If the cooling water of a diffusion pump fails, a thermostat on the body wall must cut the heaters. This small mount holds it and brings it the heat. Distances are from the outside of the wall.
- Wall: stainless, Ø406, at 65 °C at most in normal running.
- The mount sits midway between two turns of a water coil: 10 mm copper tube lying on the wall, with 20 mm clear between the turns.
- The thermostat opens at 85 °C. It must follow both the wall and the water in the turns.
- Thermostat: a flat hexagonal base, 16 mm across flats, with an M4 stud 4.5 mm long, pointing at the wall. It is screwed in by hand and may need changing.
- Load: the thermostat's own weight.
- Quantity: 200 a year.

The thermostat must feel the wall and the water together, so the mount has to touch the wall and both turns. It is a round piece of stainless 304, turned to Ø19.8 and brazed to the wall and to the turn on either side. In the 20 mm gap that leaves 0.1 mm a side for the braze.

It stands 8 mm high. The tubes come closest together at their middle, 5 mm off the wall, and the boss reaches past that line, so the thin braze gap lies within its height.

The thermostat's base then sits 2 mm below the tops of the turns. Its corners measure 18.5 mm across, so it still turns freely between them.

The M4 thread runs right through, which lets the tap run out, and the 4.5 mm stud cannot touch bottom.

The model, in CadQuery:

```python
"""Switch boss."""

import cadquery as cq

BRAZE_PLAY = 0.1
COIL_D = 10
COIL_PITCH = 30
SWITCH_BOSS = (COIL_PITCH - COIL_D - 2 * BRAZE_PLAY, 8)  # brazed to the turn on either side, so that the thermostat follows the water
CHAMFER = 0.5


def boss(d, length, hole, depth):
    """A round piece with its tapped face at z = 0, standing below it."""
    return (
        cq.Workplane("XY")
        .circle(d / 2)
        .extrude(-length)
        .faces(">Z")
        .edges()
        .chamfer(CHAMFER)
        .faces(">Z")
        .workplane(origin=(0, 0, 0))
        .hole(hole, depth)
    )


result = boss(*SWITCH_BOSS, 4, SWITCH_BOSS[1])
```
